- Hangs a camera yoke from a drone's pan motor and turns with it.
- Datum: tilt axis z = 0, pan axis vertical.
- Motor hub: its face looks down at z = 74, 30 mm across, with four M2.5 threads on a 23 mm circle, at 45° to the x and y axes. The shaft is hollow, 6.5 mm. Screw heads are 4.7 mm across.
- Yoke: a round seat of 17 mm at z = 48.8, 1.2 mm deep, with 2.9 mm holes at y = ±6 for screws from below that reach 6.2 mm past the seat.
- A cable bush, 7.4 mm outside, lines the way for the harness.
- Load: 0.6 kg at 2 g, about 12 N, and 0.12 N m of pan torque.
- Open to rain.
- 250 a year.

The two faces fix the length at 74 - 48.8 = 25.2 mm. Loads are slight, so the screws and the harness set the diameters.

The bore is 7.5 mm, which takes the bush. The lower end is 16.9 mm across and centres in the yoke's seat with 0.1 mm of play. Two M2.5 threads at 6 mm radius then have 1 mm of metal towards the bore and 1.2 mm outside. They are 7.5 mm deep, more than the 6.2 mm that the screws need.

At the top a flange, 30 mm across and 3 mm thick, matches the hub. Its four screws sit on the 23 mm circle, where their heads clear the shank by 0.7 mm and a key can reach them from below before the yoke goes on.

A flanged tube is lathe work. I turn it from 6061 bar, turn it round to face the flange, then drill both ends and tap the lower one in a jig. It is black anodised.

The model, in CadQuery:

```python
"""Stem. Here z = 0 is its lower end, on the yoke's seat, 48.8 mm above the tilt axis."""

import cadquery as cq

PITCH = {2.5: 0.45, 3: 0.5, 4: 0.7}
CORE = {2.5: 2.05, 3: 2.5, 4: 3.3}  # tap drills
CLEAR = {2.5: 2.9, 3: 3.4, 4: 4.5}  # clearance drills
BODY_Z = 457
FLOOR_T = 2
FLOOR_TOP = BODY_Z  # top of the drone's bottom plate, above the ground
FLOOR_Z = FLOOR_TOP - FLOOR_T
HANGER_L = 5
PIVOT_Z = 344
DAMPER, DAMPER_T = dict(d=14, gap=11, hole=7, wall=1.7), 2
UPPER_Z = FLOOR_Z - HANGER_L - DAMPER_T
LOWER_Z = UPPER_Z - DAMPER["gap"] - DAMPER_T
PAN_MOTOR = dict(d=40, h=17, hub_d=30, hub_h=3.5, base_pcd=22, hub_pcd=23, hub_screws=4)
STEM_D = 17
STEM_FLANGE_T, STEM_PLAY, STEM_EDGE, STEM_BORE, STEM_THREAD, STEM_SCREWS = 3, 0.1, 0.3, 7.5, 7.5, (-6, 6)
STEM_TOP = LOWER_Z - PAN_MOTOR["h"]
YOKE_TOP = 48.8
STEM_L = STEM_TOP - PIVOT_Z - YOKE_TOP


def core_depth(size, thread):
    return thread + 3 * PITCH[size]


def turned(points):
    """A turned piece, from its half section (radius, z)."""
    return cq.Workplane("XZ").polyline(points).close().revolve(360, (0, 0, 0), (0, 1, 0))


def tapped(size, thread):
    """The cutter for a blind tapped hole, upwards from z = 0, that ends in the drill's point."""
    core, depth = CORE[size], core_depth(size, thread)
    return turned([(0, 0), (size / 2, 0), (size / 2, thread), (core / 2, thread), (core / 2, depth), (0, depth + 0.3 * core)])


r, flange, b = (STEM_D - STEM_PLAY) / 2, PAN_MOTOR["hub_d"] / 2, STEM_BORE / 2
stem = turned([(b, 0), (r - STEM_EDGE, 0), (r, STEM_EDGE), (r, STEM_L - STEM_FLANGE_T), (flange, STEM_L - STEM_FLANGE_T), (flange, STEM_L), (b, STEM_L)])
stem = (
    stem.faces(">Z")
    .workplane(origin=(0, 0, STEM_L))
    .polarArray(PAN_MOTOR["hub_pcd"] / 2, 45, 360, PAN_MOTOR["hub_screws"])
    .hole(CLEAR[2.5], STEM_FLANGE_T)
)
for y in STEM_SCREWS:
    stem = stem.cut(tapped(2.5, STEM_THREAD).translate((0, y, 0)))

result = stem
```
